Eight equal links carry the two cleaning tools under a floor robot, four to each tool, as parallelograms. That is 12,000 a year.

The pivots are 60 mm apart. At each one, a shoulder screw with a shoulder of 6 × 10 mm stands on a steel ear. A flanged polymer bush turns on it: 8 mm outside, with a flange 12 mm across and 1 mm thick against the ear, and 9 mm of sleeve beyond the flange. The screw's head is 10 mm across. The link must hold the bushes firmly and touch neither ear nor head.

If a tool snags on the floor while the robot pushes with all its torque, 370 N holds it back. On each side one link lies 50 mm above the other, and at work the upper one's pivot on the tool is up to 103 mm above the floor. So the two lower links take 370 × 103 / 50 = 760 N between them, and the upper two are loaded the other way. A tool that catches at one end loads mostly the links on that side: take the whole 760 N along one link, either way. Water and detergent splash on it all day.

Strength is easy here: at a bore, 760 N on (18 - 8) × 8 mm is 9.5 MPa. What sets the section is the grip on the bushes. The link is 8 mm thick, so it holds nearly the whole 9 mm sleeve and still ends short of the screw's head. A thinner link would give the bush less seat and let the tool rock sideways. It is 18 mm wide with round ends, which leaves 5 mm of metal round each bore to take the press fit.

I cut it from 5052 aluminium plate by laser; the shape is flat, and the alloy stands up to wet floors once anodised. A laser's edge is too rough and tapered for a press fit, so both bores are reamed to 8 mm, then countersunk 0.5 mm on one face to lead the bushes in. The bores stay masked during anodising to keep their size.

The model, in FreeCAD:

```python
"""Link."""

import FreeCAD as App
import Part
from FreeCAD import Vector

LEAD_IN = 0.5
LINK, LINK_W, LINK_T = 60, 18, 8  # between the pins

chamfered = True

r = LINK_W / 2
outline = Part.Wire([
    Part.LineSegment(Vector(0, -r, 0), Vector(LINK, -r, 0)).toShape(),
    Part.Arc(Vector(LINK, -r, 0), Vector(LINK + r, 0, 0), Vector(LINK, r, 0)).toShape(),
    Part.LineSegment(Vector(LINK, r, 0), Vector(0, r, 0)).toShape(),
    Part.Arc(Vector(0, r, 0), Vector(-r, 0, 0), Vector(0, -r, 0)).toShape(),
])
link = Part.Face(outline).extrude(Vector(0, 0, LINK_T))

for x in (0, LINK):
    link = link.cut(Part.makeCylinder(4, LINK_T, Vector(x, 0, 0)))
    if chamfered:  # leads the bushes in
        link = link.cut(Part.makeCone(4 + LEAD_IN, 4, LEAD_IN, Vector(x, 0, 0)))

result = link
Part.show(result)
```
